Our carrier is hung from four slings when it moves between sites. Each sling loops over a pin on the flank, and that pin is your part: 120 a year.

Datum: the flank's outer face. Behind it the side plate is 19 mm thick with a 25 mm hole, followed by a welded boss with an M24 thread through its 32 mm length. The pin may stand out up to 150 mm.

Slings are up to 50 mm wide and must not slip off when slack. If two of the four go slack, one pin can see 16 kN upward. It stays on the vehicle in service, indoors, and must be tightened from outside without marring the surface the sling lies on.

A shoulder takes the bending off the thread. The shank is 52 mm across and bears on the flank round the 25 mm hole. It is 58 mm long up to the head, so a 50 mm sling fits. The head is 62 across and 10 thick: a 5 mm lip keeps a slack sling on.

A narrow sling can slide out to the head, 58 mm from the flank, so 16 kN makes at most 928 N m. Held over 25 mm from the axis to the shoulder's edge, that pulls the thread with 37.1 kN, or 105 MPa in an M24. C45 bar yields at about 300 MPa and carries it.

The stud is 48 mm long: 19 pass the plate and 29 enter the boss, more than one diameter. Everything is turned, thread first, but for a hexagon socket in the head's outer face, 17 mm across flats and 15 deep. It is broached in a hole drilled 17.5 mm wide and 20 deep, which leaves room for the chips. A pin spanner's hole in the shank would lie under the sling, and even if its rim is deburred, the spanner can raise a new burr there that cuts the sling. The key touches only the socket, so the surface that the sling lies on stays unmarred.

The part in CadQuery (millimetres):

```python
"""Side pin. A sling pin; its shoulder lies at z = 0."""

import math

import cadquery as cq

LEAD_IN = 1
PIN_D = 52
PIN_L = 68
PIN_HEAD = 62
PIN_HEAD_L = 10
PIN_THREAD_L = 48
SOCKET, SOCKET_DEPTH = 17, 15  # across flats, and depth from the head's outer face
DRILL_D, DRILL_DEPTH = 17.5, 20  # the hole that the socket is broached in, with room for chips

pin = cq.Workplane("XY").circle(PIN_D / 2).extrude(PIN_L).faces("<Z").edges().chamfer(LEAD_IN)
head = (
    cq.Workplane("XY", origin=(0, 0, PIN_L))
    .circle(PIN_HEAD / 2)
    .extrude(-PIN_HEAD_L)
    .faces(">Z")
    .edges()
    .chamfer(LEAD_IN)
)
# M24
thread = cq.Workplane("XY").circle(24 / 2).extrude(-PIN_THREAD_L).faces("<Z").edges().chamfer(2 * LEAD_IN)

# for a hexagon key, clear of the sling
socket = (
    cq.Workplane("XY", origin=(0, 0, PIN_L))
    .polygon(6, SOCKET / math.cos(math.pi / 6))
    .extrude(-SOCKET_DEPTH)
)
drill = cq.Workplane("XY", origin=(0, 0, PIN_L)).circle(DRILL_D / 2).extrude(-DRILL_DEPTH)

result = pin.union(head).union(thread).cut(socket).cut(drill)
```
